Liquid tank of a crop-spraying drone, slung between four legs under a battery tray. It must hold 5 litres and drain to one point.

Datum: centre of the tray's underside; x right, y forward, z up.
- Two HDPE bars, 25 wide and 10 thick, cross at y = ±105 with their tops at z = 0. They carry the tank; the joint is permanent. Their ends, the ears, hang on M5 bolts at x = ±101, with 15 mm washers underneath.
- Battery straps pass under the tray at y = ±46, within x = ±40.
- The legs, 16 mm thick, pass (±122, ±87) at z = 0 and (±166, ±91) at z = -95.
- A 20 mm boom fitting crosses at y = -115, axis at z = -107. Its two upright M3 screws, at x = ±10, y = -101.5, end at z = -94.8.
- The pump hangs from a level face at z = -95 by four M4 screws at x = ±36, y = -53 and -87.
- Filler: 50 mm hole, y = 170, z = -12. Outlet: 22 mm hole, y = 60, z = -158.
- Farm chemicals, sun, 2 g landings. 60 a year.

Five litres must fit round legs, straps, boom and pump, so the shape is a cluster of rounded lumps. Rotational moulding makes that hollow in one piece with a simple two-part mould, which suits 60 a year. HDPE resists the chemicals and welds to the bars. Plain HDPE turns brittle in the sun, so the powder must be a UV-stabilised grade.

Walls are 3 mm, and outside edges are rounded to 10 mm, or 6 mm on the small ridges, so the powder flows into them. The body is 180 mm wide at the legs and swells to 248 mm between them. The front floor slopes to a sump at the outlet. The rear floor falls toward it by 1 in 20, so that all but drops runs out when the drone stands level; on a level floor, a film 2 mm deep would be some 25 ml. The slope takes some 30 ml of the tank's room. It meets the tail and the side bevels in blunt edges, which the powder fills without a round. On ground that falls toward the tail by 1 in 20 or more, lift the tail to empty the tank. Inside there is room for about 5.3 litres, of which about 5.1 can be filled standing level; to be confirmed by filling.

On top, a bed 27 mm wide takes the rear bar with 1 mm on each side; the front bar has ridges 1 mm behind it and is open in front. A 100 mm wide hollow between ridges frees the straps. Four blind seats, 10 mm deep, are moulded into the floor for the pump's inserts, so no screw pierces the tank. Round each seat a level pad, 16 mm across, stands out of the slope down to z = -95, and the pump hangs from these four. The pads are too narrow round their seats to stay hollow, and fill solid. Their rims, less than 3 mm high, are square; if the powder leaves them a little round, the pump still sits flat. Filler and outlet are cut afterwards.

The slope also makes room for the boom. A floor level at z = -95 would clear the boom's fitting by 2 mm, but the fitting's two screws would run 0.2 mm into it and wear through it. Over the screws the sloping floor is 3 mm higher, which leaves 2.8 mm there and 5.7 mm over the fitting.

The model, in CadQuery:

```python
"""Tank. The heights in the constants count from the ground, with the tray's underside at 358; the finished solid has the tray's underside at z = 0."""

import math
import cadquery as cq

CORNERS = [(1, 1), (-1, 1), (-1, -1), (1, -1)]
SIDES = (1, -1)
INSERT_M4 = (5, 6)
TANK_TOP, TANK_BOTTOM, TANK_W, TANK_TAIL, TANK_NOSE = 358, 263, 180, -132, 125
TANK_WALL, TANK_R, LIP_R = 3, 10, 6
SHOULDER_X, SHOULDER_Y, SHOULDER_TOP, SHOULDER_KNEE, SHOULDER_FOOT = 124, 62, 340, 295, 270
NOSE_DECK, SUMP_Z, SUMP_Y, SUMP_FLAT, SUMP_FROM = 346, 200, 60, 36, -36
FILLER_Y = 170
FILLER_HOLE = 50
NOSE_CHIN = 300
OUTLET_HOLE = 22
TANK_CHINE = (14, 10)  # the bevel of the tail's lower corners
EAR_AT, TANK_EAR, TANK_EAR_T, RAIL_RISE = (101, 105), 25, 10, 1  # the ears are too thin to mould hollow, and are the ends of two solid rails, welded on
TANK_PLAY = 2  # round the rails, and in the holes of the screws that meet the tank, whose sizes stray by 0.8
STRAP_ROOM, DRAIN_X, DRAIN = 100, -38, (26, 13)  # the drain's width between the centres of its rounds, at top and foot
PUMP_Y = -70
PUMP_SCREW = (36, 17)
PUMP_SEAT = 10  # the screws take 0.2 N m, pass right through their inserts and end 2 short of the seats' floors
PUMP_PAD = 16  # level, round each seat; too narrow to mould hollow
SLOPE_FROM, SLOPE = -40, 1 / 20  # the rear floor rises from there to the tail, so that it drains and clears the boom's screws

PUMP_SCREWS = [(sx * PUMP_SCREW[0], PUMP_Y + sy * PUMP_SCREW[1]) for sx, sy in CORNERS]


def hull(corners):
    """The convex polyhedron with these corners."""
    points = [cq.Vector(*corner) for corner in corners]
    sides = {}  # the normal of each face, by the indices of its corners
    for i in range(len(points)):
        for j in range(i):
            for k in range(j):
                normal = (points[j] - points[i]).cross(points[k] - points[i])
                if normal.Length < 1e-6:
                    continue
                normal = normal.normalized()
                heights = [(p - points[i]).dot(normal) for p in points]
                if min(heights) > -1e-6 or max(heights) < 1e-6:
                    sides[tuple(n for n, h in enumerate(heights) if abs(h) < 1e-6)] = normal

    faces = []
    for indices, normal in sides.items():
        ring = [points[n] for n in indices]
        centre = sum(ring, cq.Vector(0, 0, 0)) * (1 / len(ring))
        x_dir = ring[0] - centre
        y_dir = normal.cross(x_dir)
        ring.sort(key=lambda p: math.atan2((p - centre).dot(y_dir), (p - centre).dot(x_dir)))
        faces.append(cq.Face.makeFromWires(cq.Wire.makePolygon(ring, close=True)))
    return cq.Solid.makeSolid(cq.Shell.makeShell(faces))


def offset(solid, amount):
    """The solid grown by the amount, or shrunk where it is negative, with round joints."""
    shells = solid.shell([], amount).Shells()
    pick = max if amount > 0 else min
    return cq.Solid.makeSolid(pick(shells, key=lambda s: s.BoundingBox().DiagonalLength))


def tank_lumps():
    """The radius of each lump's edges, and its corners, which lie so far inside the skin. The rails' top is z = 0."""
    r, lip = TANK_R, LIP_R
    x, low, high, deck, crest = TANK_W / 2 - r, TANK_BOTTOM + r, TANK_TOP - TANK_EAR_T - r, SHOULDER_TOP - r, TANK_TOP - RAIL_RISE
    box = [(u, y, z) for y in (TANK_TAIL + r, TANK_NOSE - r) for u, z in ((x - TANK_CHINE[0], low), (x, low + TANK_CHINE[1]), (x, high))]
    shoulders = [(u, s * (SHOULDER_Y - r), z) for s in SIDES for u, z in ((SHOULDER_X - r, deck), (SHOULDER_X - r, SHOULDER_KNEE + r / 2), (x - 2, SHOULDER_FOOT + r / 2))]
    nose = [(x - 1, y, z) for y in (SUMP_FROM, TANK_NOSE - r - 1) for z in (low + 1, NOSE_DECK - r)] + [(SUMP_FLAT / 2, SUMP_Y + s * SUMP_FLAT / 2, SUMP_Z + r) for s in SIDES]
    nose += [(u, FILLER_Y + v, z) for u, v in ((27, 14), (13, 28)) for z in (NOSE_CHIN + r, NOSE_DECK - r)]
    lumps = [(r, [(s * u, y, z) for u, y, z in lump for s in SIDES]) for lump in (box, shoulders, nose)]
    bed = (TANK_EAR + TANK_PLAY) / 2
    for s in SIDES:  # a ridge on each side of the straps' room, and the tail's lip on each side of its drain
        lumps.append((lip, [(s * u, t * (EAR_AT[1] - bed - lip), z) for u in (STRAP_ROOM / 2 + lip, TANK_W / 2 - lip) for t in SIDES for z in (crest - lip, high - lip)]))
        outline = [(s * (x - 1), crest - lip), (DRAIN_X + s * DRAIN[0] / 2, crest - lip), (DRAIN_X + s * DRAIN[1] / 2, high - lip), (s * (x - 1), high - lip)]
        lumps.append((lip, [(u, y, z) for u, z in outline for y in (TANK_TAIL + lip, -EAR_AT[1] - bed - lip)]))
    return [(radius, [(u, y, z - TANK_TOP) for u, y, z in corners]) for radius, corners in lumps]


def tank_body():
    lumps = [offset(hull(corners), radius) for radius, corners in tank_lumps()]
    body = cq.Workplane(obj=lumps[0])
    for lump in lumps[1:]:
        body = body.union(cq.Workplane(obj=lump))
    return body.solids().val()


def tank_form(body, inset):
    """The tank as moulded, closed, with its sloping rear floor and the seats of the pump's inserts; inset by its wall it is the room inside."""
    floor = TANK_BOTTOM - TANK_TOP
    seat = cq.Solid.makeCylinder(INSERT_M4[0] / 2, PUMP_SEAT)
    if inset:
        seat = offset(seat, inset)
        body = offset(body, -inset)
    seats = cq.Workplane("XY", origin=(0, 0, floor)).pushPoints(PUMP_SCREWS).eachpoint(lambda loc: seat.moved(loc))

    # what the slope takes off a level floor at z = 0, all but the pads
    pads = cq.Workplane("XY").pushPoints(PUMP_SCREWS).circle(PUMP_PAD / 2 - inset).extrude(10, both=True)
    wedge = (
        cq.Workplane("YZ")
        .polyline([(SLOPE_FROM + 1, -SLOPE), (SLOPE_FROM - 100, 100 * SLOPE), (SLOPE_FROM - 100, -10)])
        .close()
        .extrude(TANK_W / 2, both=True)
        .cut(pads)
    )

    return cq.Workplane(obj=body).cut(wedge.translate((0, 0, floor + inset))).cut(seats)


def make_tank():
    body = tank_body()
    filler = cq.Workplane("XY", origin=(0, FILLER_Y, NOSE_DECK - TANK_TOP)).circle(FILLER_HOLE / 2).extrude(-2 * TANK_WALL)
    outlet = cq.Workplane("XY", origin=(0, SUMP_Y, SUMP_Z - TANK_TOP)).circle(OUTLET_HOLE / 2).extrude(2 * TANK_WALL)
    return tank_form(body, 0).cut(tank_form(body, TANK_WALL)).cut(filler).cut(outlet)


result = make_tank()
```
